Seal the joint cap of a robot arm against dust and splashing water (IP54). The cap comes off for repairs and goes back on.

The housing is a barrel, 151 mm outside with a 4.5 mm wall, powder coated. Its open end is cut at 12° to the square, so the edge is an oval. The plastic cap's rim lies parallel to that edge and stops 2 mm from it, on fixed posts; six small screws hold it, and none may be needed in the rim. The edge is milled and the rim is as moulded, with some unevenness. The cap's skirt surrounds the edge from outside. The rim's face is narrow: it covers only the outer 1.5 to 2.1 mm of the edge.

2,000 pieces a year.

The gap is fixed at 2 mm by the posts, so the seal has to fill it with little force. Solid rubber would push the plastic rim away between the screws. I use closed-cell foam, 3 mm thick: it is squeezed by a third, follows uneven faces, and its closed cells keep water out.

The shape is the barrel's edge seen square to the slanted cut. That is an oval of 154.4 x 151 mm outside and 145.2 x 142 mm inside, so the strip covers the full 4.5 mm wall and does not hang into the joint. The rim squeezes only the outer 1.5 to 2.1 mm of it; that band is the seal, and the rest gives the strip its footing on the edge.

The foam has adhesive on one face, and the strip is stuck to the milled edge, which is wiped free of oil first. A loose strip can sag inward by more than that band while the cap goes on a joint that lies on its side, and then it leaks. Stuck down, it also stays on the barrel when the cap comes off for repairs.

A flat ring from sheet is cut with a steel-rule die, which is cheap at this number. A moulded seal would need a tool and a groove in one of the neighbours.

CAD program (FreeCAD, mm):

```python
"""Shoulder gasket."""

import FreeCAD as App
import Part
from FreeCAD import Vector
import math

GASKET = 3

d = 151
wall = 4.5
slant = 12  # of the cap's rim
r = d / 2


def elliptic_disc(r):
    ellipse = Part.Ellipse(Vector(0, 0, 0), r / math.cos(math.radians(slant)), r)
    face = Part.Face(Part.Wire(ellipse.toShape()))
    return face.extrude(Vector(0, 0, GASKET))


# the face at z = 0 has the adhesive, and lies on the barrel's edge
gasket = elliptic_disc(r).cut(elliptic_disc(r - wall))

result = gasket
Part.show(result)
```
